Two sheet steel doors, one hung on the left and one on the right, turn on concealed hinges and should lift off upward. A control panel stands 3 mm above the left door and reaches over its hinge axis; it is unscrewed and taken off before that door is lifted off. On each hinge a fixed arm, 12 mm high, has an eye for a 6 mm pin 28 long; the part wanted sits on that arm, belongs to the door and holds the pin. The pin's axis runs 6.5 mm behind the door sheet's back, the inside of the bend to the door's edge flange begins 7 mm outward from it, and a frame post stands 19 mm behind it. The heavier door weighs 6 kg, has its centre of mass 250 mm from the axis and hinges 680 mm apart; one hinge may carry all its weight. With two hinges a door, 40 machines a year take 160.

To be welded to a steel door the block is S235, sawn from 16 mm bright square bar and milled to 31.5 x 12.5 x 16 mm. Its length runs inward from the axis, where the door's back is flat. Outward it ends at 6.5 mm, so that it clears the bend by 0.5.

The through hole is reamed 0.02 mm under the pin's 6 mm. The pin is pressed in over the full 16 mm, and the other 12 hang in the arm's eye. The door's 59 N rest on the block's lower face, and the door comes free once it is lifted by more than 12 mm. The left door can rise only 3 mm, open or shut, until the control panel above it is off.

The door's overhang pulls sideways at each hinge with 59 x 250 / 680 = 22 N. At 6 mm below the block this bends the pin with 130 N·mm, or 6 MPa.

Turned over, the same block fits the door on the other side.

The model, in OpenSCAD:

```openscad
// Hinge block.

$fn = 96;

PRESS = 0.02;
SHEET = 1.5;
PIVOT_Y = 8;
HINGE_PIN = 6;
HINGE_BLOCK_H = 16;

eps = 0.01;

difference() {
    translate([-25, SHEET - PIVOT_Y, -HINGE_BLOCK_H / 2])
        cube([25 + 6.5, 6 - (SHEET - PIVOT_Y), HINGE_BLOCK_H]);
    cylinder(d = HINGE_PIN - PRESS, h = HINGE_BLOCK_H + 2 * eps, center = true);
}
```
